The tub is the sealed outdoor housing (IP65, −20 to 50 °C) that carries a wall-mounted inverter's works. 30,000 a year. In mm: x from the centreline, y back from the front, z up from the unit's foot.

- Lid: 372x525, R57.5, centre z 286, face y 20. Foam 3 thick, 4 wide, on a 337x490 line, R40, squeezed to 2. M4 screws (±164.6,44.9), (±179.5,161.5/281.5/401.5), (±174.7,512.6), (±55,542); M4 threads (±55,30).
- Cover: 11.5 wide hooks (±126.5,542), 4 mm pegs (±146.8,538.6).
- Back, y 130: heat sink through 202x86 at (−22,315.5), M4 at ±52.5/±96 by ±48 from there; duct M5 (±135,136/197/410/480), carrying 850 N; choke cans' M5 studs (±25/±105,495), (±105,432), (±25,455); 12 mm grommet (118,283.5); M12 vent (0,130); M6 earth stud (45,68.5), welded on inside.
- Bottom (x,y): M25 glands (−15/69,45.5), (27/111,60); M12 connectors (−114.5/−84.5/−54.5,39.5), (−105/−75/−45,81.5).
- Clear inside: 290x450, R15.

Every seam in the housing would need its own seal, so the tub is drawn in one piece from 2 mm aluminium 5052, 110 deep from flange to back. Less its holes, its sheet area is about 0.32 m², which gives 0.32 × 2 × 2.7 = 1.7 kg. A casting with 3 mm walls would take 2.6 kg and still need its sealing face machined. At 30,000 a year the dies pay for themselves.

The walls lean 4 degrees. The wall's corners go from R35 near the mouth to R28 at the back, and the floor bend has 6 mm inside. The bend at the mouth has only 3 mm, 1.5 times the sheet, and a draw this deep would tear over it. So both bends must first be drawn at 10 mm, with an anneal between draws, and a last strike brings them to size.

The flange meets the lid directly. Inside it a ledge lies 2 mm lower, so the 3 mm foam is squeezed by 33 % however hard the screws are tightened. Lid screws, hooks and pegs all pass outside the foam, where they cannot leak inward.

Each duct screw carries 850/8 = 106 N in shear, or 106/(5 × 2) = 11 MPa on the edge of its hole. Powder coating protects the sheet outdoors. It must stay off the inside, the flange's face to the lid and a patch round one duct screw, because lid, choke cans, heat sink and duct are earthed through the tub.

The part in FreeCAD (millimetres):

```python
"""Tub."""

import math
import FreeCAD as App
import Part
from FreeCAD import Vector

SIDES = (-1, 1)
M4_CLEAR = 4.5
M5_CLEAR = 5.5
CLINCH_M4 = (4, 5.4, 7.9)


def both(*points):
    """Points (x, z) on the left and on the right."""
    return [(side * x, z) for side in SIDES for x, z in points]


def row(count, pitch, middle=0):
    return [middle + pitch * (k - (count - 1) / 2) for k in range(count)]


def grid(xs, ys):
    return [(x, y) for x in xs for y in ys]


def slope(degrees):
    return math.tan(math.radians(degrees))


TUB_Z, CORNER_X, CORNER_Z = 286, 128.5, 205
TUB_T, TUB_TAPER, TUB_R, TUB_R_Y, TUB_BACK = 2, 4, 35, 27, 130
FLANGE_Y, FLANGE_R, SCREW_R, LEDGE_R = 20, 57.5, 51, (38, 42)
FLOOR_Y, TUB_BENDS = TUB_BACK - TUB_T, (6, 3, 1.5, 1.5)
FOAM_GAP = 2


def on_flange(angle):
    """A point on the line of screws round a corner of the tub."""
    a = math.radians(angle)
    return CORNER_X + SCREW_R * math.cos(a), TUB_Z + math.copysign(CORNER_Z, angle) + SCREW_R * math.sin(a)


TRIM_SCREWS = [on_flange(-45), *[(CORNER_X + SCREW_R, z) for z in row(3, 120, 281.5)], on_flange(25)]
BOTTOM_SCREWS, TOP_SCREWS = [both((55, z)) for z in row(2, 2 * (CORNER_Z + SCREW_R), TUB_Z)]
FLANGE_SCREWS = both(*TRIM_SCREWS) + TOP_SCREWS  # these go in from behind
HOOKS = both((126.5, TUB_Z + CORNER_Z + SCREW_R))
HOOK_SLOT = (12.5, 5)
PEGS = both(on_flange(69))
PEG_D = 4
PEG_SLOT = (5.8, 4.2)
GLANDS, GLAND_HOLE = list(zip(row(4, 42, 48), (45.5, 60, 45.5, 60))), 25.3  # M25 x 1.5
PV_FEMALES = [(x, 39.5) for x in row(3, 30, -84.5)]
PV_MALES = [(x, 81.5) for x in row(3, 30, -75)]
M12_HOLE = 12.3
GROMMET, GROMMET_HOLE = (118, 283.5), 12
VENT = (0, 130)
DUCT_SCREWS = both(*grid((135,), (136, 197, 410, 480)))  # their heads keep clear of the power board's live pins
SINK_X = -22
SINK_Z = 315.5
SINK_CUTOUT = (202, 86)
LEG_PITCH = 21  # of the transistors on the heat sink; its inner screws stand five pitches apart
SINK_SCREWS = grid(sorted(row(2, 192) + row(2, 5 * LEG_PITCH)), row(2, 96))  # their heads lie between live pins of the power board
POTS = both((65, 466))
POT_STUDS = [*both((40, 29)), (40, -34), (-40, -11)]  # from the middle of the right choke can; the left one's are mirrored
POT_HOLE = 7


def tub_r(y):
    """The outer corner radius of the tub's wall at depth y."""
    return TUB_R - (y - TUB_R_Y) * slope(TUB_TAPER)


def under_tub(x, y):
    """A place on the tub's bottom wall whose z points outward."""
    return App.Placement(Vector(x, y, TUB_Z - CORNER_Z - tub_r(y)), App.Rotation(Vector(1, 0, 0), 180 + TUB_TAPER))


def rounded(w, h, r, at, y0, y1):
    """A block with rounded corners in the front view, from depth y0 to y1."""
    x, z = at
    block = Part.makeBox(w, y1 - y0, h, Vector(x - w / 2, y0, z - h / 2))
    corners = [e for e in block.Edges if e.BoundBox.XLength < 0.001 and e.BoundBox.ZLength < 0.001]
    return block.makeFillet(r, corners)


def bent(points, t, radii):
    """The section of a sheet whose middle runs through the points, with an inside radius at each bend."""
    line = [Vector(x, y, 0) for x, y in points]
    ways = [(b - a).normalize() for a, b in zip(line, line[1:])]
    normals = [Vector(-w.y, w.x, 0) for w in (ways[0], *ways, ways[-1])]
    mitres = [(a + b) * (t / 2 / (1 + a.dot(b))) for a, b in zip(normals, normals[1:])]
    rims = []
    for side in SIDES:
        rim = []
        start = line[0] + mitres[0] * side
        for k, r in enumerate(radii, 1):
            before, after = ways[k - 1], ways[k]
            half_turn = before.getAngle(after) / 2
            radius = r if before.cross(after).z * side > 0 else r + t
            corner = line[k] + mitres[k] * side
            inward = (after - before).normalize()
            reach = radius * math.tan(half_turn)
            a, b = corner - before * reach, corner + after * reach
            middle = corner + inward * (radius * (1 / math.cos(half_turn) - 1))
            rim.append(Part.LineSegment(start, a).toShape())
            rim.append(Part.Arc(a, middle, b).toShape())
            start = b
        rim.append(Part.LineSegment(start, line[-1] + mitres[-1] * side).toShape())
        rims.append(rim)
    first, last = [Part.LineSegment(line[k] - mitres[k], line[k] + mitres[k]).toShape() for k in (0, -1)]
    return Part.Face(Part.Wire([*rims[0], last, *rims[1][::-1], first]))


def round_corners(section, half_x, half_z, middle_z):
    """A section (r, y) led round four corner centres, as a list of solids."""
    corner = section.revolve(Vector(0, 0, 0), Vector(0, -1, 0), 90)
    pieces = []
    for turn, a, b in ((0, half_x, half_z), (90, half_z, half_x), (180, half_x, half_z), (270, half_z, half_x)):
        place = (App.Placement(Vector(0, 0, middle_z), App.Rotation(Vector(0, 1, 0), -turn))
                 * App.Placement(Vector(a, 0, b), App.Rotation()))
        side = section.extrude(Vector(0, 0, -2 * b))
        pieces += [side.transformed(place.toMatrix()), corner.transformed(place.toMatrix())]
    return pieces


def on_sink(points):
    return [(SINK_X + x, SINK_Z + z) for x, z in points]


def on_pots(points):
    return [(a + side * x, b + z) for side, (a, b) in zip(SIDES, POTS) for x, z in points]


TUB_HOLES = [(FLANGE_SCREWS + on_sink(SINK_SCREWS), M4_CLEAR), (BOTTOM_SCREWS, CLINCH_M4[1]), (DUCT_SCREWS, M5_CLEAR),
             (on_pots(POT_STUDS), POT_HOLE), ([GROMMET], GROMMET_HOLE), ([VENT], M12_HOLE)]
TUB_WINDOWS = [(HOOKS, HOOK_SLOT, 1), (PEGS, PEG_SLOT, PEG_D / 2), ([(SINK_X, SINK_Z)], SINK_CUTOUT, 5)]
TUB_ENTRIES = [(GLANDS, GLAND_HOLE), (PV_FEMALES + PV_MALES, M12_HOLE)]


def piercings(holes, windows, y0, y1):
    tools = [Part.makeCylinder(d / 2, y1 - y0, Vector(x, y0, z), Vector(0, 1, 0)) for places, d in holes for x, z in places]
    tools += [rounded(*size, r, at, y0, y1) for places, size, r in windows for at in places]
    return tools


def drawn_tub():
    floor, flange, ledge, flat = TUB_BACK - TUB_T / 2, FLANGE_Y + TUB_T / 2, FLANGE_Y + FOAM_GAP + TUB_T / 2, 15
    section = bent([(flat, floor), (tub_r(floor) - TUB_T / 2, floor), (tub_r(ledge) - TUB_T / 2, ledge),
                    (LEDGE_R[1] + 1, ledge), (LEDGE_R[1] + 3, flange), (FLANGE_R, flange)], TUB_T, TUB_BENDS)
    middle = rounded(2 * (CORNER_X + flat), 2 * (CORNER_Z + flat), flat, (0, TUB_Z), FLOOR_Y, TUB_BACK)
    return middle.multiFuse(round_corners(section, CORNER_X, CORNER_Z, TUB_Z)).removeSplitter()


tools = piercings(TUB_HOLES, TUB_WINDOWS, FLANGE_Y, TUB_BACK)
for places, d in TUB_ENTRIES:
    for x, y in places:
        entry = Part.makeCylinder(d / 2, 3 * TUB_T, Vector(0, 0, -1.5 * TUB_T))
        tools.append(entry.transformed(under_tub(x, y).toMatrix()))

result = drawn_tub().cut(tools)
Part.show(result)
```
